Inside a humanoid robot's head, one frame carries camera, speaker and covers, and turns on the neck. The turning axis is z, upward; the face looks toward −y.

- Neck servo: horn face at z 15, four M2 threads on a 14 mm circle, for screws with 3 mm shoulders 4 long. Peak 4 N m, ±70°.
- Neck bearing 30 × 42 × 7 at z 32 to 39. Its housing is 50 across and ends at z 39.
- Two USB cables, with plugs 12 × 6.5, come up inside the bearing and go to camera and speaker.
- Depth camera, 90 × 25 × 24, 72 g: back face at y −76, centre z 26, M3 threads at x ±22.5.
- Speaker, 36 across, 24 g: y 52, z 72, ears at x ±24.
- Front and rear head covers: screws at x ±28, z 52, on faces y −76 and 52.
- Quantity: 5 a year.

The loads are small and the fixing points many, so a single sintered PA12 piece replaces a bracket for each. Only the bearing's journal is milled, and the holes for the horn's screws reamed.

A hollow spigot stands on the servo's horn. Four shoulder screws carry the torque: 4 / (4 × 0.007) = 143 N each, on 3 × 4 mm of nylon, or 12 MPa. The journal is 30.05 across with a shoulder above it, so the bearing carries the head and keeps most of its side load off the servo.

The spigot's bore is 23 mm, and two side windows, 14 wide, let the USB plugs through.

Above it lies a deck 4 mm thick, 3 mm clear of the neck's housing. Ribs 10 high along both edges stiffen it, and two windows save weight. Front and rear walls, also 4 thick, carry the camera and the speaker. Bosses 9 mm across take the covers' screws.

The part in FreeCAD (millimetres):

```python
"""Head frame."""

import math
import FreeCAD as App
import Part
from FreeCAD import Vector


def polar(radius, angle):
    return radius * math.cos(math.radians(angle)), radius * math.sin(math.radians(angle))


def circle_of(radius, count, first=0):
    return [polar(radius, first + 360 * k / count) for k in range(count)]


def pair(spots):
    """Each spot and its mirror image."""
    return [(s * p[0], *p[1:]) for p in spots for s in (1, -1)]


def both(span):
    return [span, (-span[1], -span[0])]


TURN_UP = 40
CLEAR = {2: 2.4, 2.2: 2.5, 2.5: 2.9, 2.9: 3.3, 3: 3.4, 3.5: 3.9, 4: 4.5, 4.2: 4.6, 5: 5.5}
PILOT = {2.2: 1.7, 2.9: 2.3, 3.5: 2.8, 4.2: 3.3}  # for thread-forming screws in nylon
FITTED = {3: 3.02, 4: 4.02}  # reamed, for the shoulder of a screw that carries a horn's torque
SHOULDER_SCREWS = {3: (4, 2), 4: (5, 3)}
BEARINGS = {"686": (6, 13, 5), "6701": (12, 18, 4), "6800": (10, 19, 5), "3800": (10, 19, 7), "6806": (30, 42, 7), "3010": (30, 55, 10), "6812": (60, 78, 10)}  # bore, outside, width
SPIGOT = {size: (bore + 0.05) / 2 for size, (bore, _, _) in BEARINGS.items()}  # radius in nylon, for a pressed inner ring
HEAD_SCREWS, FRAME_FRONT, FRAME_BACK = pair([(28, 52)]), -76, 52
SERVO_DEEP = 32
HORN_HOLES = circle_of(7, 4, 45)
HORN = 3
TWIST_BEARING = 52
PLUG_WAY, HORN_FLANGE = 14, SHOULDER_SCREWS[3][0]  # a USB-C plug of 12 x 6.5 passes
NOD_PLATE = 20
DECK, CAMERA_Z, CAMERA_SCREWS, SPEAKER_Z, SPEAKER_EARS = (42, 46), 26, pair([(22.5, 0)]), 72, pair([(24, 0)])
# a sketch across x has (y, z), across y (x, z), across z (x, y)
SKETCH = {
    "x": lambda a, b, level: Vector(level, a, b),
    "y": lambda a, b, level: Vector(a, level, b),
    "z": lambda a, b, level: Vector(a, b, level),
}
AXES = {"x": Vector(1, 0, 0), "y": Vector(0, 1, 0), "z": Vector(0, 0, 1)}


def outline(axis, corners, level):
    """A face through corners (a, b), or (a, b, radius) where they are rounded."""
    spots, arcs, ends = [SKETCH[axis](c[0], c[1], level) for c in corners], [], []
    for k, corner in enumerate(corners):
        here = spots[k]
        if len(corner) < 3:
            ends.append((here, here))
            arcs.append(None)
            continue
        back = (spots[k - 1] - here).normalize()
        on = (spots[(k + 1) % len(spots)] - here).normalize()
        half, radius = back.getAngle(on) / 2, corner[2]
        start = here + back * (radius / math.tan(half))
        end = here + on * (radius / math.tan(half))
        middle = here + (back + on).normalize() * (radius / math.sin(half) - radius)
        ends.append((start, end))
        arcs.append(Part.Arc(start, middle, end).toShape())
    edges = []
    for k, arc in enumerate(arcs):
        edges.append(Part.LineSegment(ends[k - 1][1], ends[k][0]).toShape())
        if arc:
            edges.append(arc)
    return Part.Face(Part.Wire(edges))


def oblong(a, b, radius):
    return [(p, q, radius) for p, q in ((a[0], b[0]), (a[1], b[0]), (a[1], b[1]), (a[0], b[1]))]


def prism(axis, corners, span):
    """Extrudes an outline along the axis over the span."""
    return outline(axis, corners, span[0]).extrude(AXES[axis] * (span[1] - span[0]))


def block(x, y, z):
    return Part.makeBox(x[1] - x[0], y[1] - y[0], z[1] - z[0], Vector(x[0], y[0], z[0]))


def rods(axis, d, span, spots=((0, 0),)):
    """A cylinder along the axis at each spot."""
    return [Part.makeCylinder(d / 2, span[1] - span[0], SKETCH[axis](*spot, span[0]), AXES[axis]) for spot in spots]


def spigot_profile(bearing):
    """A journal for the bearing of a twist housing, and a shoulder behind it; z = 0 is the horn's face."""
    r, free = SPIGOT["6806"], SPIGOT["6806"] - 0.3
    start = bearing - SERVO_DEEP - HORN
    return [(free - 0.5, 0), (free, 0.5), (free, start - 4), (r, start - 3), (r, start + 7), (16.8, start + 7)]


def twist_spigot(profile):
    """The end that bolts to a joint servo's horn and runs in the housing."""
    top = profile[-1][1] + 3
    points = [Vector(r, 0, z) for r, z in [(0, 0), *profile, (16.8, top), (0, top), (0, 0)]]
    return Part.Face(Part.makePolygon(points)).revolve(Vector(0, 0, 0), AXES["z"], 360)


HEAD_PROFILE = spigot_profile(TWIST_BEARING)


def make_head_frame():
    low, high = DECK
    horn = NOD_PLATE + SERVO_DEEP + HORN - TURN_UP
    front, back = (FRAME_FRONT, FRAME_FRONT + 4), (FRAME_BACK - 4, FRAME_BACK)
    solids, cuts = [], []

    deck = block((-34, 34), (FRAME_FRONT, FRAME_BACK), DECK)
    for y in ((FRAME_FRONT + 14, -26), (24, FRAME_BACK - 12)):
        cuts.append(prism("z", oblong((-22, 22), y, 5), DECK))
    for x in both((30, 34)):
        solids.append(block(x, (FRAME_FRONT, FRAME_BACK), (high, high + 10)))
    solids.append(block((-34, 34), front, (CAMERA_Z - 10, high + 12)))
    solids.append(prism("y", [(34, low), (34, 62), (29, SPEAKER_Z + 6, 3), (-29, SPEAKER_Z + 6, 3), (-34, 62), (-34, low)], back))
    for y in ((FRAME_FRONT, FRAME_FRONT + 9), (FRAME_BACK - 9, FRAME_BACK)):
        solids += rods("y", 9, y, HEAD_SCREWS)
        cuts += rods("y", PILOT[2.9], y, HEAD_SCREWS)

    solids.append(twist_spigot(HEAD_PROFILE).translated(Vector(0, 0, horn)))
    cuts += rods("z", 23, (horn + HORN_FLANGE, high))
    cuts += rods("z", FITTED[3], (horn, horn + HORN_FLANGE), HORN_HOLES)
    cuts.append(prism("x", oblong((-PLUG_WAY / 2, PLUG_WAY / 2), (horn + HORN_FLANGE + 0.5, horn + 13), 2), (-20, 20)))  # the two USB cables enter the bore here, from beside the servo

    cuts += rods("y", CLEAR[3], front, [(x, CAMERA_Z) for x, _ in CAMERA_SCREWS])
    cuts.append(prism("y", oblong((-PLUG_WAY / 2, PLUG_WAY / 2), (SPEAKER_Z - 5, SPEAKER_Z + 3), 2), back))
    cuts += rods("y", PILOT[2.2], back, [(x, SPEAKER_Z) for x, _ in SPEAKER_EARS])

    frame = deck.multiFuse(solids).removeSplitter()
    for tool in cuts:
        frame = frame.cut(tool)
    return frame.removeSplitter()


result = make_head_frame()
Part.show(result)
```
